Insulate the slots of a motor stator so that the winding cannot touch the steel. There are twelve slots in each motor, which makes 4,800 pieces a year.

Measure from the stator axis along the middle of a slot. The slot is 7.51 wide at 28.5 and widens evenly to 13.14 at its flat floor at 39, with corner radii of 1.25. The stack is 100 long and has a 1 mm insulating plate with the same slot shape on each end; cover the cut edges of these too. A closing wedge, 7.2 wide, later lies across the slot from 28.5 to 29.0. Between wedge and floor go 56 wires of 1.0 mm, wound in under tension and then varnished. The supply is 48 V, with surges clamped at 87 V.

Copper needs the room, so the lining should be as thin as winding allows. I take polyester film of 0.25 mm; at under 100 V its thickness serves against scuffing by the wire, not against voltage. It uses about 8 of the slot's 103 mm² above the wedge and leaves some 95 for 44 mm² of copper.

The blank is die-cut and folded hot into a trough that follows the floor and both flanks. The folds have 1.25 outside and 1.0 inside radius, so they lie in the slot's corners. The flanks end at 29.2, just clear of the wedge. The length of 102 brings both ends flush with the end plates.

The model, in build123d:

```python
"""Slot liner."""

import math
from build123d import *

SLOTS = 12
LAMINATION_T = 0.5
LAMINATIONS = 200
TOOTH_W = 7.5
SLOT_TOP = 28.5
SLOT_FLOOR = 39
LINER_T, LINER_R, LINER_TOP = 0.25, 1, 29.2
INSULATOR_T = 1
STACK_L = LAMINATIONS * LAMINATION_T
WOUND_L = STACK_L + 2 * INSULATOR_T
HALF_SLOT = math.radians(180 / SLOTS)


def slot_half_width(x, inset=0.0):
    """Half the width of a slot between parallel teeth, x from the axis."""
    return x * math.tan(HALF_SLOT) - (TOOTH_W / 2 + inset) / math.cos(HALF_SLOT)


def slot_shape(top, inset=0.0):
    """A slot along x, from top to its floor, less a lining of the given thickness."""
    floor = SLOT_FLOOR - inset
    with BuildSketch(mode=Mode.PRIVATE) as slot:
        Polygon((top, -slot_half_width(top, inset)), (floor, -slot_half_width(floor, inset)), (floor, slot_half_width(floor, inset)), (top, slot_half_width(top, inset)), align=None)
        fillet(slot.vertices().group_by(Axis.X)[-1], LINER_R + LINER_T - inset)
    return slot.sketch


with BuildPart() as liner:
    with BuildSketch():
        add(slot_shape(LINER_TOP))
        add(slot_shape(SLOT_TOP, LINER_T), mode=Mode.SUBTRACT)
    extrude(amount=WOUND_L / 2, both=True)

result = liner.part
```
